A gearmotor inside a pool robot drives the track through this pulley. Datum: the shaft's axis; z outward from the robot's mid-plane, in mm.

- Shaft: 10 diameter, two flats 7.5 apart from z = 160.5 to its end at z = 174, with an M4 thread in the end.
- The shaft's seal ends at z = 159 and must not be touched.
- A fixed boss round the shaft, 26.6 inside, ends at z = 167.6.
- A fixed outboard bearing, 26 outside and 21 inside, starts at z = 173 and can steady the pulley.
- The track lies between z = 168 and 193. Its teeth are 4.4 high at 10.3 pitch, 5 wide at the root and 2.6 at the tip. The pulley needs 16 teeth.
- A track guard stands at 30.2 radius.
- Torque: 2 N m steady, 4 N m peak, reversing, at 80 rpm.
- Gritty, chlorinated water.
- 30,000 a year.

The torque enters through two small flats, so I check those first. Contact is on half of each flat, 3.3 mm wide and 13.5 mm long, with the pressure rising toward the edge. At 4 N m it peaks at about 41 MPa, and at 2 N m at half that. Acetal takes both, so no metal insert is needed, but only if the bore bears along the whole flat. So its flats are parallel, 7.54 mm apart from end to end. With 0.6° of draft, the gap on each side grows from 0.02 mm at z = 174 to 0.16 mm at z = 160.5. Before the inner end bears, the outer end must give 0.14 mm, which is 3% of the 4.7 mm wall there. That takes about 80 MPa, and acetal yields at about 65. Acetal leaves a polished core 14 mm long without draft.

A 17 mm boss covers the whole length of the flats. It reaches inward through the fixed boss to z = 160, 1 mm short of the seal, and outward to z = 176, where an M4 screw closes on its end. It stays inside the 21 mm bore of the outboard bearing.

Round that bearing the pulley has a 26.4 mm bore, so the track's pull isn't left to the shaft alone. Sixteen grooves, 3.4 mm deep, let the 4.4 mm teeth ride on their floors. Five spokes and a thin rim keep the moulding even.

CAD program (build123d, mm):

```python
"""Drive pulley."""

import math
from build123d import *

DRAFT = 0.7
PLAY = 0.2  # a side, on wet bearings and slides
TRACK_IN = 168
TRACK_OUT = 194
TOOTH_PITCH, TOOTH_HEIGHT, TOOTH_ROOT, TOOTH_TIP = 10.3, 4.4, 5, 2.6
TRACK_STRETCH = 0.006
TRACK_BITE = 0.8
RIM_GAP = 0.2
TRACK_BACK = 2
WHEEL_TEETH, PULLEY_TEETH = 22, 16
WHEEL_R, PULLEY_R = (n * TOOTH_PITCH * (1 + TRACK_STRETCH) / (2 * math.pi) - TRACK_BACK / 2 - TRACK_BITE for n in (WHEEL_TEETH, PULLEY_TEETH))
GROOVE_DEPTH = TOOTH_HEIGHT - TRACK_BITE
BEARING_D = 26
PULLEY_BOSS = 17
PLATE_OUT = 159
DRIVE_SHAFT = 10
DRIVE_FLAT = 3.75
DRIVE_SHAFT_END = 174
CUT, KEEP = Mode.SUBTRACT, Mode.INTERSECT
ON_BASE = (Align.CENTER, Align.CENTER, Align.MIN)


def slope(degrees):
    return math.tan(math.radians(degrees))


def rectangle(u0, u1, v0, v1, radius=0):
    return [(u0, v0, radius), (u1, v0, radius), (u1, v1, radius), (u0, v1, radius)]


def outline(corners, inset=0.0):
    """A face through corners (u, v, radius) that run anticlockwise, drawn in by inset."""
    points, bends = [Vector(u, v) for u, v, _ in corners], []
    for k, (point, (*_, radius)) in enumerate(zip(points, corners)):
        a, b = (point - points[k - 1]).normalized(), (points[(k + 1) % len(points)] - point).normalized()
        turn = math.atan2(a.cross(b).Z, a.dot(b))
        point += Vector(0, 0, 1).cross(a + b) * (inset / (1 + a.dot(b)))
        reach = max(radius - math.copysign(1, turn) * inset, 0.3) * math.tan(abs(turn) / 2) if radius else 0
        bends.append((point - a * reach, a, point + b * reach))
    edges = []
    for k, (start, heading, end) in enumerate(bends):
        edges.append(Edge.make_line(bends[k - 1][2], start))
        if start != end:
            edges.append(Edge.make_tangent_arc(start, heading, end))
    return Face(Wire(edges))


def prism(corners, z0, z1, draft=DRAFT, inset=0.0, on=Plane.XY):
    """An outline drawn from z0 to z1, narrowing by the draft."""
    if not draft:
        return Solid.extrude(on.offset(z0) * outline(corners, inset), on.z_dir * (z1 - z0))
    ends = (0, z0), (abs(z1 - z0) * slope(draft), z1)
    return Solid.make_loft([on.offset(z) * outline(corners, inset + lean).outer_wire() for lean, z in ends], ruled=True)


def pad(corners, z0, z1, mode=Mode.ADD, **how):
    """Adds a drafted pad or rib to the part, or cuts a pocket."""
    add(prism(corners, z0, z1, **how), mode=mode)


def peg(d, z0, z1, mode=Mode.ADD, draft=DRAFT):
    """Adds a round boss to the part, or cuts a hole: d across at z0, narrowing by the draft toward z1."""
    length, turn = abs(z1 - z0), (0 if z1 > z0 else 180, 0, 0)
    with Locations((0, 0, z0)):
        if draft:
            Cone(d / 2, d / 2 - length * slope(draft), length, rotation=turn, align=ON_BASE, mode=mode)
        else:
            Cylinder(d / 2, length, rotation=turn, align=ON_BASE, mode=mode)


def grooves(radius, teeth, first):
    """Cuts the seats of the track's teeth into a wheel's rim; the track rides on their floors."""
    with PolarLocations(radius, teeth, first):
        mouth, floor = TOOTH_ROOT / 2 + 1.1, TOOTH_TIP / 2 + 0.5
        pad([(-GROOVE_DEPTH, -floor, 0), (1, -mouth, 0), (1, mouth, 0), (-GROOVE_DEPTH, floor, 0)], TRACK_IN - 0.5, TRACK_OUT + 1, CUT, draft=-0.5)


def spokes(rim, count, floor, bore_end):
    """Cores a wheel from outside, down to floor: a hub for the bearing, and ribs out to the rim."""
    with BuildPart(mode=Mode.PRIVATE) as room:
        peg(2 * rim, TRACK_OUT, floor)
        peg(BEARING_D + 5.2, floor, TRACK_OUT, CUT)
        with PolarLocations(0, count):
            pad(rectangle(BEARING_D / 2, rim + 1, -1, 1), floor, TRACK_OUT, CUT)
        fillet([e for e in room.edges() if e.center().Z < TRACK_OUT - 1 and any(f.geom_type == GeomType.PLANE and e in f.edges() for f in room.faces())], 0.7)
    add(room.part, mode=CUT)
    peg(BEARING_D + 2 * PLAY, TRACK_OUT, bore_end, CUT)
    peg(BEARING_D + 2, TRACK_OUT, TRACK_OUT - 0.9, CUT, draft=45)


def flatted(d, flat, z0, z1, both, mode):
    """A shaft with a flat at that distance from the axis, or its bore, without draft so that it bears along the whole flat; both: a flat on each side."""
    with BuildSketch(Plane.XY.offset(z0), mode=Mode.PRIVATE) as shape:
        Circle(d / 2)
        with Locations((0 if both else flat - d, 0)):
            Rectangle(2 * flat if both else 2 * d, d, mode=KEEP)
    extrude(shape.sketch, z1 - z0, mode=mode)


floor = TRACK_IN + 2.5
with BuildPart() as part:
    peg(2 * (PULLEY_R - RIM_GAP), TRACK_IN, TRACK_OUT, draft=0.5)
    grooves(PULLEY_R, PULLEY_TEETH, 180 / PULLEY_TEETH)
    spokes(PULLEY_R - GROOVE_DEPTH - 1.8, 5, floor, floor)
    peg(PULLEY_BOSS, TRACK_IN, PLATE_OUT + 1, draft=1)
    peg(PULLEY_BOSS, floor, DRIVE_SHAFT_END + 2, draft=1)
    flatted(DRIVE_SHAFT + 0.04, DRIVE_FLAT + 0.02, DRIVE_SHAFT_END, PLATE_OUT, True, CUT)
    peg(DRIVE_SHAFT + 1, PLATE_OUT + 1, PLATE_OUT + 1.6, CUT, draft=45)
    peg(4.3, DRIVE_SHAFT_END, DRIVE_SHAFT_END + 2, CUT, draft=0)

result = part.part
```
